Every power lead of a drone's motor controller is screwed to the circuit board. The board needs a terminal that takes the current and the screw's torque.

- Board: 2 mm thick with an 8 mm plated hole, standing 4 mm above an aluminium bracket that carries a 1 mm rubber sheet. The terminal must not touch the rubber.
- Lead: up to 16 mm² of copper, with a crimped ring lug for M5, 10 or 11 mm across and 1.1 to 1.5 mm thick, lying above the board.
- Screw: M5 by 8 with a 1 mm washer, tightened to 2.5 N m and undone for repairs.
- Current: 66 A steady, 150 A for seconds.
- 4,000 a year, fitted before the board is wired.

At 4,000 a year this is a bar-lathe part: a flanged copper bush, tapped M5 and tinned so that it solders well.

The shank is 7.8 mm across, which leaves 0.1 mm all round in the board's hole for solder. Round the M5 thread that makes 28 mm² of copper, more than the 16 mm² lead, so the terminal isn't the hot spot; 150 A is 5.3 A/mm². The shank is 3.7 mm long. It passes the board by 1.7 mm, enough for a solder fillet, and ends 1.3 mm above the rubber.

The flange is 10 mm across, so the lug lies on copper and not on the board, and 2.5 mm thick. Flange and shank together give 6.2 mm of thread. The screw enters by 5.9 mm at most, so its tip never comes out below.

CAD program (build123d, mm):

```python
"""Terminal bush. Its wall is 28 mm2 of copper, more than the lead that it takes; the lug lies on the flange."""

from build123d import *

TERMINAL_FLANGE = (10, 2.5)
TERMINAL_SHANK = (7.8, 3.7)


def outline(points, radius=0):
    """A polygon that faces +z, with rounded corners."""
    area = sum(a[0] * b[1] - a[1] * b[0] for a, b in zip(points, [*points[1:], points[0]]))
    with BuildSketch() as flat:
        Polygon(*(points if area > 0 else points[::-1]), align=None)
        if radius:
            fillet(flat.vertices(), radius)
    return flat.sketch


def terminal_outside():
    (flange, high), (shank, deep) = TERMINAL_FLANGE, TERMINAL_SHANK
    return [(shank / 2 - 0.4, -deep), (shank / 2, 0.4 - deep), (shank / 2, 0), (flange / 2, 0), (flange / 2, high)]


profile = [(2.5, -TERMINAL_SHANK[1]), *terminal_outside(), (2.5, TERMINAL_FLANGE[1])]

with BuildPart() as piece:
    with BuildSketch(Plane.XZ):
        add(outline(profile))
    revolve(axis=Axis.Z)

result = piece.part
```
